- Two of these carry the push bar of a hand-pushed rail trolley. 20 a year.
- Datum: the point where the strut's centre line meets the level plate that it stands on.
- Top: the bar's axis runs crosswise, 329 mm behind the datum and 570 mm above it. The bar's end butts against the strut's inner face and is held by an M8 bolt along its axis.
- Foot: a clamp block holds the strut in a channel that leans 30° from upright, 30.1 mm wide and 15 mm deep. The block reaches 40 mm above the plate. An M8 bolt crosses it 20 mm above the plate.
- Load: an operator leaning on one end of the bar puts 250 N on one strut, forward and half as much downward.
- Hands touch it, in all weathers.

Of the 250 N, 138 N acts across the strut, 612 mm from the top of the clamp. That makes 84 N m. A 30 × 30 mm T-slot profile in 6063-T6 fits the channel and has a section modulus of about 2,400 mm³, so the stress is near 35 MPa.

The bar is sawn to 673 mm along its centre line, which takes it 15 mm past the bar's axis. Its foot is mitred at 30° so that it stands flat on the plate. The downward push then goes straight into the plate instead of hanging on the clamp bolt.

Two 9 mm cross holes, 23.1 and 658.2 mm up the centre line, take the M8 bolts. They run through the middle of the section, near the neutral axis for fore-and-aft bending, so they cost little strength. Both go straight through, and one drawing serves either side.

Hands touch the strut, and the saw and the drill leave sharp edges, so the edges of both ends and of the holes are broken 0.3 mm. The breaks are noted in the model but not drawn. A 30 × 30 mm push-in plastic cap closes the top end.

The model, in build123d:

```python
"""Strut. The origin is the brief's datum, but z runs up the strut's centre line, which leans 30 degrees back from upright; x points forward and up.
Sawn and drilled edges are broken 0.3; the breaks are not drawn."""

import math
from collections import namedtuple
from functools import cache
from build123d import *

X = Vector(1, 0, 0)
Y = Vector(0, 1, 0)
BASE = (Align.CENTER, Align.CENTER, Align.MIN)
LEAD_IN = 0.5
PITCH = {3: 0.5, 4: 0.7, 5: 0.8, 6: 1, 8: 1.25, 10: 1.5, 12: 1.75}
TAP_DRILL = {3: 2.5, 4: 3.3, 5: 4.2, 6: 5, 8: 6.8, 10: 8.5}
CLEARANCE = {3: 3.4, 4: 4.5, 5: 5.5, 6: 6.6, 8: 9}
COUNTERBORE = {3: 6, 4: 8, 5: 10, 6: 11, 8: 14}
Hole = namedtuple("Hole", "kind d at way depth sunk head", defaults=(0, 0))


def clear(m, at, way, depth, sunk=0):
    """Clearance hole for a screw, counterbored if sunk."""
    return Hole("drill", CLEARANCE[m], Vector(at), way, depth, sunk, COUNTERBORE[m] if sunk else 0)


def tap_drill_depth(hole):
    return hole.depth + 3 * PITCH[hole.d]


def aim(at, way):
    """The place whose z axis starts at a point and looks one way."""
    way = Vector(way).normalized()
    return Plane(origin=at, x_dir=Y if abs(way.X) > 0.99 else X - way * way.X, z_dir=way).location


def cut_holes(holes):
    for hole in holes:
        with Locations(aim(hole.at, hole.way)):
            Cylinder(hole.d / 2, hole.depth, align=BASE, mode=Mode.SUBTRACT)
            if hole.kind == "tap":
                Cylinder(TAP_DRILL[hole.d] / 2, tap_drill_depth(hole), align=BASE, mode=Mode.SUBTRACT)
            if hole.kind in ("ream", "dowel"):
                Cone(hole.d / 2 + LEAD_IN, hole.d / 2, LEAD_IN, align=BASE, mode=Mode.SUBTRACT)
            if hole.sunk:
                Cylinder(hole.head / 2, hole.sunk, align=BASE, mode=Mode.SUBTRACT)
            elif hole.head:
                Cone(hole.head / 2, hole.d / 2, (hole.head - hole.d) / 2, align=BASE, mode=Mode.SUBTRACT)


def outline(points, plane=Plane.XY):
    """A closed sketch through points; a third number rounds that corner or, if negative, chamfers it."""
    area = sum(a[0] * b[1] - b[0] * a[1] for a, b in zip(points, points[1:] + points[:1]))
    with BuildSketch(plane) as sketch:
        Polygon(*[p[:2] for p in points[::1 if area > 0 else -1]], align=None)
        for x, y, size in (p for p in points if len(p) == 3):
            corner = sketch.vertices().sort_by_distance((x, y, 0))[0]
            fillet(corner, size) if size > 0 else chamfer(corner, -size)
    return sketch.sketch


PROFILE, STRUT_PROFILE, SMALL_PROFILE = 40, 30, 20
FRAME_Z = 170
FRAME_UNDER = FRAME_Z - PROFILE / 2
Slot = namedtuple("Slot", "mouth lip width shoulder depth floor thread corner")
SLOTS = {PROFILE: Slot(8.2, 2.5, 21, 8, 13.2, 10.6, 8, 2.5), STRUT_PROFILE: Slot(8.2, 2.2, 16.5, 5, 9, 8.5, 8, 2),
         SMALL_PROFILE: Slot(5.2, 1.8, 11, 3.3, 6, 5.6, 5, 1.5)}
CORNER_VOID, CORNER_VOID_AT = 6, 15.2


@cache
def slot_section(cell, cells=1):
    """Section of a profile of one or two cells, side by side in x."""
    s, half = SLOTS[cell], cell / 2
    side = [(s.mouth / 2, -1), (s.mouth / 2, s.lip), (s.width / 2, s.lip), (s.width / 2, s.shoulder), (s.floor / 2, s.depth)]
    side = [(x, half - deep) for x, deep in side]
    slot = outline(side + [(-x, y) for x, y in side[::-1]])
    centres = [(k - (cells - 1) / 2) * cell for k in range(cells)]
    with BuildSketch() as section:
        RectangleRounded(cells * cell, cell, s.corner)
        for x, turn in [(x, turn) for x in centres for turn in (0, 180)] + [(centres[0], 90), (centres[-1], 270)]:
            with Locations(Pos(x, 0) * Rot(0, 0, turn)):
                add(slot, mode=Mode.SUBTRACT)
        with Locations([(x, 0) for x in centres]):
            Circle(TAP_DRILL[s.thread] / 2, mode=Mode.SUBTRACT)
        if cell == PROFILE:
            with GridLocations(2 * (centres[-1] + CORNER_VOID_AT), 2 * CORNER_VOID_AT, 2, 2):
                RectangleRounded(CORNER_VOID, CORNER_VOID, 1, mode=Mode.SUBTRACT)
        if cells == 2:
            wall = s.lip * 0.8
            hollow = [(half - s.width / 2 - wall, half - wall), (half - s.width / 2 - wall, half - s.shoulder + 1), (s.depth, s.floor / 2 - 1.3)]
            hollow += [(x, -y) for x, y in hollow[::-1]]
            add(outline(hollow + [(-x, -y) for x, y in hollow]), mode=Mode.SUBTRACT)
    return section.sketch


BAR_Z = 720
STRUT_LEAN = 30
STRUT_UP = Vector(-math.sin(math.radians(STRUT_LEAN)), 0, math.cos(math.radians(STRUT_LEAN)))
STRUT_TO_BAR = (BAR_Z - FRAME_UNDER) / STRUT_UP.Z
STRUT_TO_BOLT = PROFILE / 2 / STRUT_UP.Z
STRUT_LENGTH = round(STRUT_TO_BAR + STRUT_PROFILE / 2)
STRUT_HOLES = [clear(8, (0, STRUT_PROFILE / 2, z), -Y, STRUT_PROFILE) for z in (STRUT_TO_BOLT, STRUT_TO_BAR)]

with BuildPart() as strut:
    extrude(Plane.XY.offset(-PROFILE) * slot_section(STRUT_PROFILE), amount=STRUT_LENGTH + PROFILE)
    split(bisect_by=Plane(origin=(0, 0, 0), z_dir=(-STRUT_UP.X, 0, STRUT_UP.Z)))
    cut_holes(STRUT_HOLES)

result = strut.part
```
